Two free-running wheels share one axle at the end of a loaded tyre rack. Design the axle; everything on it is stock.

From the centre outward, on each side:
- a frame leg with a 13.5 mm hole, its outer face at 219.5 mm (the width over both legs is held within 1 mm);
- a 2.5 mm washer;
- a wheel, 57 mm long over its ball bearings, bore 12.85 mm;
- another 2.5 mm washer;
- a push-on cap for 12.7 mm rod, whose sprung teeth must bite the surface. Driven home, its crown stops on the axle's end, 10.5 mm beyond the cap's mouth.

Each wheel needs 0.5 to 1.5 mm of end play. It carries 630 N, acting 45.5 mm outside the leg; allow 1.5 times that without lasting bend. The rack stands in the rain. Yearly need: 2,000.

Bores and caps call for plain 12.7 mm rod, which leaves 0.15 mm in the bearings. What remains open is the steel, the length and the ends.

Bending at the leg is 630 x 45.5 = 28,700 N·mm. On a section modulus of 201 mm³ that is 143 MPa, or 214 at 1.5 times the load. S355 bright rod holds this without heat treatment, and stays soft enough for the caps' teeth. A hardened rod would be stronger but give them no grip.

The length sets the end play, since both caps stop on the rod's ends: 439 over the legs, 10 of washers, 114 of wheels, 2 of play and 21 inside the caps make 586 mm. That is 1 mm a wheel, and 0.5 to 1.5 as the frame's width varies.

The rod is cut to length, with a 1 mm chamfer at each end to lead in the caps, then zinc-plated. It needs no thread, groove or cross hole.

The model, in CadQuery:

```python
"""Axle."""

import cadquery as cq

TUBE_D = 19
LEG_Y = 210  # the welding fixture holds the width over the legs within 1 mm
HUB_L = 57
HUB_OUT = 14.5
AXLE_D, AXLE_CHAMFER = 12.7, 1  # 1/2 inch bright rod, left soft for the caps to bite
END_PLAY = 1  # of each wheel, with both caps driven home on the rod's ends
WASHER_T = 2.5
CAP_H = 11
CAP_T = 0.5
HUB_IN = HUB_L - HUB_OUT
INNER_WASHER_Y = LEG_Y + TUBE_D / 2
WHEEL_Y = INNER_WASHER_Y + WASHER_T + END_PLAY / 2 + HUB_IN
OUTER_WASHER_Y = WHEEL_Y + HUB_OUT + END_PLAY / 2
CAP_Y = OUTER_WASHER_Y + WASHER_T
AXLE_L = 2 * (CAP_Y + CAP_H - CAP_T)

result = (
    cq.Workplane("XY")
    .circle(AXLE_D / 2)
    .extrude(AXLE_L / 2, both=True)
    .faces("<Z or >Z")
    .edges()
    .chamfer(AXLE_CHAMFER)
)
```
